Design the moving front wall of a round 2.75 kg robot vacuum that meets furniture at up to 0.3 m/s. We need 50,000 a year. Datum: robot centre on the floor, y forward, mm.

- It moves 3 straight back, and a flat wall at the nose must get that whole stroke.
- Body: radius 157.9; rim underside at z 79.5; side walls end at y -2.5; inner wall of radius 149.4 behind, open up to 38° and from 54 to 73° ahead of each side axis.
- Guide posts, 5.9 thick, at (±72, 126), with shoulders at z 36 and washers at z 38.2.
- Springs of bore 5 press forward at (±145.5, 16), z 37, 2.4 N each.
- Two switch levers, at x ±58 to ±59, z 37, are held forward at y 125.8 and released by a touch.
- A light guide is glued underneath: top at z 19.1, with a leg of outside radius 155.2 up to z 24, centred at y 1.5.
- Sensor faces, 6.2 x 19.7: two sideways, 20.6° ahead of the side axis as seen from (0, 1.5), z 40.3; two forward at x ±54.7, turned 20.6° outward, z 56. A receiver hood, 14.8 x 6.2, faces forward at x 0, z 56.

It is a long, thin, visible wall that takes knocks, so I mould it in PC-ABS. The wall is 1.8 mm thick at the top and 2.7 at the flange. Inside, a 2 mm flange at z 37 and eight upright ribs stiffen it.

The guide tabs lie in the flange's plane. Each has a slot 8.9 long for a 5.9 post, which gives the 3 mm stroke and stops it both ways. A finger beside each tab holds a switch lever, with a sloped lead so that the bumper can be lowered past it. Flat prongs, 4.56 x 2, fit closely in the springs' bores at their corners.

The wall is centred 1.5 mm forward, and a strip on its foot adds 2.5 at the nose. At full stroke the strip still stands 1 mm outside the body's radius.

The five windows face only left, right or ahead, so three slides form them all.

The part in CadQuery (millimetres):

```python
"""Bumper."""

import math
import cadquery as cq

DRAFT, SHUT_OFF = 0.6, 3  # of walls, and of edges along which the mould's halves meet
WALL = 2.5
SIDES = (-1, 1)  # left, right
R_TOP, R_LOW = 157.2, 157.85  # the upright wall has draft
TOP, BASE, SKIRT = 83, 8, 17.2
FLOOR = BASE + WALL
RIM_CHAMFER = 3
EAVES = TOP - RIM_CHAMFER - 0.5  # underside of the rim, over the bumper
BAND, UPSTAND = 1.2, 24  # lower light ring: its height, and the top of its leg inside the wall
WALL_END, BUMP_TRAVEL = -2.5, 3
BUMPER_Y = 1.5
BUMPER_END = WALL_END + BUMP_TRAVEL
RUB_OUT, RUB_H, RUB_Y = 2.5, 2.5, 5  # a rubbing strip round the nose meets a wall a full stroke ahead of skirt and rim
BUMPER_FOOT, BUMPER_TOP = SKIRT + BAND + 0.7, EAVES - 0.9  # gaps that take scatter and warp
WINDOW_ANGLE, WINDOW_Z, WINDOW_W, WINDOW_H = 20.3, 40.3, 6.6, 20
NOSE_Z = 56
BEACON_W = 15
BEACON_H = 6.4


def polar(r, angle, centre=(0, 0)):
    return centre[0] + r * math.cos(math.radians(angle)), centre[1] + r * math.sin(math.radians(angle))


SWITCH_HINGE = (-5.4, 5.3)
SWITCH_REACH = 10.8
SWITCH_LIFT = 12.5
SWITCH_PRESS = 8.6
SWITCH_PRESSED = polar(SWITCH_REACH, SWITCH_LIFT - SWITCH_PRESS, SWITCH_HINGE)[1] + 0.15
FLANGE_Z, FLANGE_R, BUMPER_IN = 37, 151.5, 154.95
GUIDE_AT, GUIDE_D, BUMP_SWITCH = (72, 126), 6.4, (54, 132)
BUFFER_X = 145.5
BUFFER_TO = 16


def pad(x0, x1, y0, y1, z0, z1, draft=DRAFT):
    """A block from z0 to z1, narrowing by the draft on its way."""
    block = (
        cq.Workplane("XY")
        .center((x0 + x1) / 2, (y0 + y1) / 2)
        .rect(abs(x1 - x0), abs(y1 - y0))
        .extrude(abs(z1 - z0), taper=draft)
    )
    return (block if z1 > z0 else block.mirror("XY")).translate((0, 0, z0))


def core(plane, at, wide, long, r):
    """A rounded opening's core, which reaches 5 to either side of its place."""
    outline = cq.Sketch().rect(wide, long).vertices().fillet(r)
    return cq.Workplane(plane, origin=at).placeSketch(outline).extrude(5, both=True)


def turned(points, y=0):
    """A profile of radii and heights, turned about an upright axis."""
    return cq.Workplane("XZ", origin=(0, y, 0)).polyline(points).close().revolve(360, (0, 0, 0), (0, 1, 0))


def taper(height, draft=DRAFT):
    """What the draft takes off a side over a height."""
    return height * math.tan(math.radians(draft))


def bumper_wall(top):
    wall = turned([
        (R_LOW - WALL, BUMPER_FOOT),
        (R_LOW, BUMPER_FOOT),
        (R_TOP, top),
        (BUMPER_IN + taper(top - FLANGE_Z), top),
        (BUMPER_IN, FLANGE_Z),
    ])
    end = BUMPER_END - BUMPER_Y
    front = (
        cq.Workplane("YZ")
        .polyline([
            (end + taper(-BUMPER_FOOT), 0),
            (2 * R_LOW, 0),
            (2 * R_LOW, 100),
            (end + taper(100 - BUMPER_FOOT), 100),
        ])
        .close()
        .extrude(2 * R_LOW, both=True)
    )
    return wall.intersect(front)


def end_relief():
    """Leans the inner edge of the wall's two ends, where the parting climbs to the flange.."""
    cone = turned([
        (0, BUMPER_FOOT),
        (BUMPER_IN + taper(FLANGE_Z - BUMPER_FOOT, SHUT_OFF), BUMPER_FOOT),
        (BUMPER_IN, FLANGE_Z),
        (0, FLANGE_Z),
    ])
    return cone.intersect(
        pad(-2 * R_LOW, 2 * R_LOW, -2 * R_LOW, BUMPER_END - BUMPER_Y + 4, BUMPER_FOOT, FLANGE_Z, SHUT_OFF)
    )


def rubbing_strip():
    """A crescent on the bumper's foot, which runs out toward the sides."""
    r, shoulder = R_LOW + RUB_OUT - RUB_Y, BUMPER_FOOT + RUB_H
    slope = RUB_OUT + 0.5
    strip = turned([
        (0, BUMPER_FOOT),
        (r, BUMPER_FOOT),
        (r - taper(RUB_H), shoulder),
        (r - taper(RUB_H) - slope, shoulder + slope),
        (0, shoulder + slope),
    ], RUB_Y)
    return strip.cut(cq.Workplane("XY", origin=(0, 0, BASE)).circle(R_LOW - WALL / 2).extrude(TOP - BASE))


top, low, high = BUMPER_TOP, FLANGE_Z - 1, FLANGE_Z + 1
post = GUIDE_D / 2 - taper(FLANGE_Z - 1 - FLOOR)

# flange and ribs
flange = (
    cq.Workplane("XY", origin=(0, 0, low))
    .moveTo(*polar(FLANGE_R, 32))
    .lineTo(*polar(BUMPER_IN + 1, 32))
    .threePointArc(polar(BUMPER_IN + 1, 90), polar(BUMPER_IN + 1, 148))
    .lineTo(*polar(FLANGE_R, 148))
    .threePointArc(polar(FLANGE_R, 90), polar(FLANGE_R, 32))
    .close()
    .extrude(high - low)
)
bumper = bumper_wall(top).union(rubbing_strip()).cut(end_relief()).union(flange)
for end in (UPSTAND + 1, top - 6):
    rib = pad(FLANGE_R + 0.5, BUMPER_IN + 1.2, -0.9, 0.9, FLANGE_Z, end)
    for s in SIDES:
        for angle in (10, 28, 41, 54):
            bumper = bumper.union(rib.rotate((0, 0, 0), (0, 0, 1), 90 + s * angle))
bumper = bumper.translate((0, BUMPER_Y, 0))

for s in SIDES:  # guide tab with the finger that holds a switch pressed, and the spring's pad
    x, y = s * GUIDE_AT[0], GUIDE_AT[1]
    finger = BUMP_SWITCH[1] - SWITCH_PRESSED
    tab = (
        pad(x - 6.5, x + 6.5, y - 6, R_LOW, low, high, 0)
        .union(pad(s * (BUMP_SWITCH[0] + 3.5), x, finger - 3.5, finger, low, high, 0))
        .intersect(cq.Workplane("XY", origin=(0, BUMPER_Y, low)).circle(BUMPER_IN).extrude(high - low))
    )
    slot = core("XY", (x, y + BUMP_TRAVEL / 2, FLANGE_Z), 6.5, 2 * post + BUMP_TRAVEL, 3.2)
    lead = (  # eases the lever in
        cq.Workplane("YZ", origin=(s * (BUMP_SWITCH[0] + 3.5), 0, 0))
        .polyline([
            (finger - 3.5, low),
            (finger - 3.45, low - 2.6),
            (finger - 2, low - 2.6),
            (finger, low - 0.6),
            (finger, low),
        ])
        .close()
        .extrude(s * 2.5)
    )
    bumper = bumper.union(tab).cut(slot).union(lead)
    for end in (FLANGE_Z - 4, FLANGE_Z + 4):
        bumper = bumper.union(
            pad(s * (BUFFER_X - 3.5), s * (BUMPER_IN + 0.5), BUFFER_TO, BUFFER_TO + 1.8, FLANGE_Z, end)
        )
    # fits closely in the spring's bore
    bumper = bumper.union(
        pad(s * BUFFER_X - 2.28, s * BUFFER_X + 2.28, BUFFER_TO - 5, BUFFER_TO + 1, low, high, 0)
    )

# The windows of the two sensors that look ahead, and of the receivers' hood.
for s in SIDES:
    x, y = polar(R_LOW, WINDOW_ANGLE, (0, BUMPER_Y))
    bumper = bumper.cut(core("YZ", (s * x, y, WINDOW_Z), WINDOW_W, WINDOW_H, 3))
    y, x = polar(R_LOW, WINDOW_ANGLE, (BUMPER_Y, 0))
    bumper = bumper.cut(core("XZ", (s * x, y, NOSE_Z), WINDOW_W, WINDOW_H, 3))
bumper = bumper.cut(core("XZ", (0, BUMPER_Y + BUMPER_IN - 0.1, NOSE_Z), BEACON_W, BEACON_H, 1.5))

result = bumper
```
